This part closes the top of a drone's outrunner motor, joins its magnet ring to the shaft and carries the propeller, at up to 8,900 rpm, 11 N of thrust and 0.2 N m, outdoors. Heights are from the steel ring's top end: the ring is 29 mm outside and 27 mm inside over its top 3.2 mm, and fourteen magnets, 4.7 mm wide at their backs and lying between radii of 11.25 and 13.2 mm, must end evenly spaced at -2 mm. The 4 mm shaft has a flat 2.4 mm long centred at +2.9 mm, a 5.4 mm washer bears from below at +0.5 mm, and the windings reach 0 mm out to a radius of 10 mm and need cooling air. The propeller sits at +5 mm on the shaft's end, with two M3 screws 12 mm apart. Yearly need: 2,400.

Everything here must run true about one axis, so the cap is turned from 6061-T6, then milled, tapped and anodised.

- **Spigot:** 26.96 mm across, it enters the ring with room for adhesive. A shoulder stops the ring.
- **Magnet comb:** fourteen pockets, 5 mm wide and 1 mm deep, are milled into the spigot's end. They space the magnets and stop them at -2 mm, so no separate jig ring is needed.
- **Hub:** 4.5 mm thick, which gives the propeller's M3 screws full thread. At 6 mm from the axis they share 0.2 N m as 17 N each.
- **Shaft lock:** an M2 grub screw sits square to the propeller screws and bears on the shaft's flat. The flat's ends keep the cap from pulling off under thrust.
- **Vents:** four windows between radii of 7.8 and 12.4 mm let air through to the windings. Two slits, 2.4 mm wide, lie between them, and one is the way in for the grub screw.

The part in build123d (millimetres):

```python
"""Motor cap. Heights here are from the motor's foot: the steel ring's top end, the brief's zero, is at 22.5."""

from build123d import *

BASE = (Align.CENTER, Align.CENTER, Align.MIN)
EDGE = 0.3  # lead-in on turned pieces
SHAFT_D = 4
POLES = 14
BOND = 0.04
RING_WALL, SPIGOT_L, SPIGOT_WALL = 1, 2, 1
COMB_L = 1
POCKET_W = 5
MOTOR_D = 29
MOTOR_H = 27.5
RING_TOP = 22.5
CAP_RIM_Z = 24
CAP_RIM_D = 24
CAP_TOP_D = 18
CAP_ROOF = 23
GRUB_Z = 25.4
VENT_R, VENT_SPOKE, VENT_FILLET, SLIT_W = (7.8, 12.4), 7.4, 1.1, 2.4
PROP_SCREW_AT = 6


def half_section(points):
    """The face that a turned piece is revolved from, by (radius, height)."""
    return Plane.XZ * Face(Wire.make_polygon([(r, z, 0) for r, z in points]))


def cap_vents():
    with BuildSketch(mode=Mode.PRIVATE) as vents:
        Circle(VENT_R[1])
        Circle(VENT_R[0], mode=Mode.SUBTRACT)
        with PolarLocations(0, 2, angular_range=180):
            Rectangle(MOTOR_D, VENT_SPOKE, mode=Mode.SUBTRACT)
        fillet(vents.vertices(), VENT_FILLET)
        with PolarLocations(sum(VENT_R) / 2, 2, 90):
            SlotOverall(VENT_R[1] - VENT_R[0], SLIT_W)
    return vents.sketch


def cap_spigot(d, ring_top, roof):
    """Half section of a bell cap's underside, from the bore out to the shoulder that the flux ring stops on."""
    r, z = d / 2 - RING_WALL - BOND / 2, ring_top - SPIGOT_L - COMB_L
    inner = d / 2 - RING_WALL - SPIGOT_WALL
    return [(SHAFT_D / 2, roof), (inner, roof), (inner, z), (r - EDGE, z), (r, z + EDGE), (r, ring_top), (d / 2, ring_top)]


def magnet_pockets(d, ring_top, width):
    with BuildSketch(Plane.XY.offset(ring_top - SPIGOT_L), mode=Mode.PRIVATE) as pockets:
        with PolarLocations(d / 2 - RING_WALL - SPIGOT_WALL, POLES):
            Rectangle(3 * SPIGOT_WALL, width)
    return pockets.sketch


vents, pockets = cap_vents(), magnet_pockets(MOTOR_D, RING_TOP, POCKET_W)
with BuildPart() as cap:
    revolve(half_section([*cap_spigot(MOTOR_D, RING_TOP, CAP_ROOF), (MOTOR_D / 2, CAP_RIM_Z - EDGE), (MOTOR_D / 2 - EDGE, CAP_RIM_Z), (CAP_RIM_D / 2, CAP_RIM_Z + EDGE),
                          (CAP_TOP_D / 2, MOTOR_H), (SHAFT_D / 2, MOTOR_H)]), Axis.Z)
    extrude(vents, amount=MOTOR_H, mode=Mode.SUBTRACT)
    extrude(pockets, amount=-COMB_L, mode=Mode.SUBTRACT)
    with PolarLocations(PROP_SCREW_AT, 2):
        Hole(1.5)
    with Locations(Location((0, 0, GRUB_Z), (-90, 0, 0))):
        Cylinder(1, VENT_R[0] + 1, align=BASE, mode=Mode.SUBTRACT)

result = cap.part
```
